A folding arm clicks into place at each end of its swing. Your part is the half of that detent that slides but does not turn.

Below it, a cam turns with the arm about a 3 mm pin. Take its top face as z 0. Two V notches cross that face through the axis, 141° apart, each 1 mm deep with a 0.6 mm flat bottom and flanks at 40° to the face. At the arm's stops your part rests partway up a flank, at least 0.43 mm above its lowest position.

Your part slides in a fixed bore of 8.9 mm with two opposite slots, 2.26 mm wide, reaching 6.03 mm from the axis and closed at z 4.5. At each of the arm's stops, one notch is still 7 to 13° short of square to the slots. A coil spring, 7.6 mm outside, presses on it from above with 30 to 36 N. It is dropped in blind at assembly, either way round. The hinge is greased and sees dust. We need 200,000 a year.

It slides under load against another plastic cam, so I mould it in acetal, which wears well with grease.

The disc is 8.6 mm across and 2 mm thick, with a 3.2 mm bore for the pin. Under it runs one V ridge, 1 mm high with 40° flanks to match the notches, trimmed to a radius of 4.2 mm.

Two lugs, square to the ridge, 2 mm wide and reaching 5.9 mm, carry the torque into the slots. They stand 3.2 mm high, above the disc, for a longer guide. With the ridge fully out of a notch their tips reach z 4.2, still 0.3 mm short of the slots' ends. The tips are pointed by 0.6 mm, so they find the slots by themselves. Between them the upper side is cut back to a flat seat for the spring. The lugs' hollow inner faces centre it along their own line, with 0.3 mm to spare on each side; across that line the bore keeps it in place.

CAD program (build123d, mm):

```python
"""Follower cam. Here z = 0 is the disc's underside, which meets the lower cam's top face only when the ridge is fully in a notch."""

import math
from types import SimpleNamespace
from build123d import *

DRAFT = 1
PIN_D = 3
CAM_D = 8.6
CAM_LUG = SimpleNamespace(reach=5.9, width=2, high=3.2, point=0.6)  # two radial lugs key each cam, which is right either way round
FOLLOWER_H = 2
LOBE_H, LOBE_FLAT, LOBE_ANGLE, LOBE_R = 1, 0.6, 40, 4.2
HINGE_SPRING = SimpleNamespace(wire=0.9, outer=7.6, coils=2, free=8.4, fitted=5.6)  # 30 to 36 N: 0.2 N m to leave a notch


def spot(axis, u, v, w):
    """A point at (u, v) in the plane square to the axis, at w along it."""
    return Vector({"z": (u, v, w), "y": (u, w, v), "x": (w, u, v)}[axis])


def both(half):
    """A whole outline, or a pattern, from its +x half."""
    return [*half, *((-p[0], *p[1:]) for p in reversed(half))]


def polar(r, angle, at=(0, 0)):
    return at[0] + r * math.cos(math.radians(angle)), at[1] + r * math.sin(math.radians(angle))


def outline(corners, place, grow=0):
    """A closed wire through corners (u, v) or (u, v, radius), moved outward by grow; place(u, v) puts it in space."""
    points = [Vector(c[0], c[1]) for c in corners]
    hand = math.copysign(1, sum(a.cross(b).Z for a, b in zip(points, points[1:] + points[:1])))
    edges, ends = [], []
    for k, (corner, p) in enumerate(zip(corners, points)):
        into, out = (p - points[k - 1]).normalized(), (points[(k + 1) % len(points)] - p).normalized()
        turn = math.atan2(into.cross(out).Z, into.dot(out))
        p += (into + out).cross(Vector(0, 0, hand)) * (grow / (1 + into.dot(out)))
        r = max(corner[2] + grow * math.copysign(1, turn * hand), 0.2) if len(corner) > 2 and corner[2] else 0
        lead = r * math.tan(abs(turn) / 2)
        middle = p + (out - into).normalized() * (r / math.cos(turn / 2) - r) if r else p
        ends.append([place(q.X, q.Y) for q in (p - into * lead, middle, p + out * lead)])
    for (start, middle, end), (following, *_) in zip(ends, ends[1:] + ends[:1]):
        if (end - start).length > 1e-5:
            edges.append(Edge.make_three_point_arc(start, middle, end))
        if (following - end).length > 1e-5:
            edges.append(Edge.make_line(end, following))
    return Wire(edges)


def section(corners, w, axis="z", grow=0):
    return outline(corners, lambda u, v: spot(axis, u, v, w), grow)


def lofted(sections, ruled=True):
    """A solid through sections."""
    return Part([Solid.make_loft(sections, ruled)])


def prism(corners, start, end, axis="z", draft=DRAFT, grow=0):
    """An outline drawn from start to end along an axis. It has its size at start and narrows by the draft."""
    first, loss = section(corners, start, axis, grow), abs(end - start) * math.tan(math.radians(draft))
    return lofted([first, section(corners, end, axis, grow - loss)]) if draft else Part([Solid.extrude(Face(first), spot(axis, 0, 0, end - start))])


def post(d, start, end, axis="z", draft=DRAFT):
    """A round boss or core pin from start to end along an axis. It is d across at start and narrows by the draft."""
    length, plane = abs(end - start), Plane(spot(axis, 0, 0, start), z_dir=spot(axis, 0, 0, end - start))
    return Part([Solid.make_cone(d / 2, d / 2 - length * math.tan(math.radians(draft)), length, plane) if draft else Solid.make_cylinder(d / 2, length, plane)])


def block(x=(-200, 200), y=(-200, 200), z=(-200, 200)):
    """A box between two limits on each axis; one left out reaches past the whole body."""
    return Part([Solid.make_box(x[1] - x[0], y[1] - y[0], z[1] - z[0], Plane((x[0], y[0], z[0])))])


def turned(profile, start=0, angle=360):
    """A profile of (radius, z) revolved about z."""
    return Part([Solid.revolve(Face(outline(profile, lambda r, z: Vector(*polar(r, start), z))), angle, Axis.Z)])


def feature(shape):
    """The same shape as a feature of the part being built, like Box or Cylinder: it takes a mode and follows Locations."""
    return lambda *sizes, mode=Mode.ADD, **named: BasePartObject(shape(*sizes, **named), mode=mode)


Lofted, Prism, Post, Block, Turned = map(feature, (lofted, prism, post, block, turned))
CUT, KEEP = Mode.SUBTRACT, Mode.INTERSECT


def lobe(length):
    """A V ridge along x that hangs from z = 0."""
    reach = LOBE_FLAT / 2 + LOBE_H / math.tan(math.radians(LOBE_ANGLE))
    return prism(both([(LOBE_FLAT / 2, -LOBE_H), (reach, 0), (reach, 0.5)]), -length, length, "x", 0)


lug = CAM_LUG
pointed = both([(lug.width / 2, 0), (lug.width / 2, lug.high - lug.point), (lug.width / 2 - lug.point, lug.high)])
with BuildPart() as cam:
    add(lobe(6))
    Post(2 * LOBE_R, -2, 2, draft=0, mode=KEEP)
    Post(CAM_D, 0, FOLLOWER_H, draft=0)
    Prism(pointed, -lug.reach, lug.reach, "y", 0)
    Post(HINGE_SPRING.outer + 0.6, FOLLOWER_H, lug.high, draft=-10, mode=CUT)
    Post(PIN_D + 0.2, -2, FOLLOWER_H, draft=0, mode=CUT)

result = cam.part
```
